This arm joins a drive wheel to a caster on a 300 kg warehouse robot, and rocks 2.8° each way about a pivot 75 mm above the floor. All positions are from that pivot. A bearing boss of 36 mm diameter sits at the pivot itself. The wheel's gearbox is 140 mm astern at the same height, with a 60 mm pilot 10 mm long and four M6 screws on a 70 mm circle, at 45°. The caster's mounting pad is centred 150 mm ahead, 84 mm long, its top 28 mm up. Two rubber buffers of 30 mm diameter end the travel; their faces are 116 mm up, 140 mm astern and 125 mm ahead. A 5 mm web of the frame crosses right above the pivot, its lower edge 34 mm up where the arm passes. In forward travel the wheel pushes up with 1.3 kN at most, and the caster with 1.4 kN at 130 mm ahead; in reverse the caster swings round to 170 mm ahead, and the same 2.7 kN splits into 1.48 kN at the wheel and 1.22 kN at the caster; in a power-failure stop a front buffer takes 3 kN. Yearly need: 400.

Everything that the arm joins lies in one upright plane, so it can be a single plate: S235, 10 mm thick to suit the gearbox's pilot, laser-cut and zinc plated. Boss and caster pad are welded on, and the pilot's hole is bored after that, since welding would pull it out of true.

Bending is greatest at the pivot, in reverse: 1.22 kN × 170 mm = 207 Nm. The plate is 58 mm deep there with a 36.2 mm hole, which gives a section modulus of 4.2 cm³ and 49 MPa, without counting the boss.

Two horns reach up to the buffers and touch them at 2.8°. The rear one is round. The front one ends in a 26 mm flat, tilted by 2.8° so that it lands square on the rubber, nearly above the caster's load. A flat 39 mm under the wheel's axis gives the vise a seat for boring. The same plate serves both sides.

The model, in build123d:

```python
"""Rocker. Drawn about its pivot, the wheel toward +x. The front horn lands flat on its buffer."""

import math
from build123d import *

def polar(r, angle):
    return r * math.cos(math.radians(angle)), r * math.sin(math.radians(angle))


def circle_of(pcd, count, first=0):
    return [polar(pcd / 2, first + 360 * k / count) for k in range(count)]


def around(centres, points):
    return [(a + x, b + y) for a, b in centres for x, y in points]


CLEAR = {3: 3.4, 4: 4.5, 5: 5.5, 6: 6.6, 8: 9, 10: 11}
HEAVY_T = 8
DECK_Z = 206
WHEEL_D = 150
AXLE_Z = WHEEL_D / 2
ROCKER_T = 10
PIVOT_Y = -140
BOSS_D = 36
ROCK = 2.8
HORN_R = 15
BUFFER_H = 15
BUFFER_YS = (0, -265)
GEARBOX_PILOT = 60
GEARBOX_SCREWS = circle_of(70, 4, 45)
CASTER_H = 95
FRONT_CASTER_Y = -290
CENTRE = ((0, 0),)


def holes(d, at=CENTRE):
    with Locations(*at):
        Circle(d / 2, mode=Mode.SUBTRACT)


def polygon(points, r=0):
    """A face through the points, with its corners rounded."""
    with BuildSketch() as face:
        with BuildLine():
            FilletPolyline(*points, radius=r, close=True) if r else Polyline(*points, close=True)
        make_face()
    return face.sketch


ROCKER_BOLTS, ROCKER_BOSS_HOLE = around([(-PIVOT_Y, 0)], GEARBOX_SCREWS), BOSS_D + 0.2
ROCKER_SOLE = 39  # a flat under the axle, for the vise's jaw


def horn(y):
    """The centre of the horn that meets the buffer at y, when the rocker has turned through its range."""
    arm, rise = y - PIVOT_Y, DECK_Z - BUFFER_H - HORN_R - AXLE_Z
    return arm, (rise - abs(arm) * math.sin(math.radians(ROCK))) / math.cos(math.radians(ROCK))


seat, toe, heel = CASTER_H + HEAVY_T - AXLE_Z, FRONT_CASTER_Y - PIVOT_Y - 36, FRONT_CASTER_Y - PIVOT_Y + 47
(arm, high), (front, front_high) = [horn(y) for y in BUFFER_YS]
with BuildPart() as rocker:
    with BuildSketch():
        add(polygon([(toe, seat), (heel, seat), (-32, -20), (0, -29), (arm, -44), (arm + 42, 20), (arm + HORN_R, high), (arm - HORN_R, high), (arm - 60, 40), (14, 29), (-10, 29),
                     (-20, 58), (front + HORN_R, front_high), (front - HORN_R, front_high), (toe, seat + 14)]))
        with Locations((arm, 0)):
            Circle(47)
        with Locations((arm, high)):
            Circle(HORN_R)
        with Locations((front, front_high)):
            RectangleRounded(2 * HORN_R, 2 * HORN_R, 2, rotation=ROCK)
        split(bisect_by=Plane.XZ.offset(ROCKER_SOLE), keep=Keep.BOTTOM)
        holes(ROCKER_BOSS_HOLE)
        holes(GEARBOX_PILOT, [(arm, 0)])
        holes(CLEAR[6], ROCKER_BOLTS)
    extrude(amount=ROCKER_T)

result = rocker.part
```
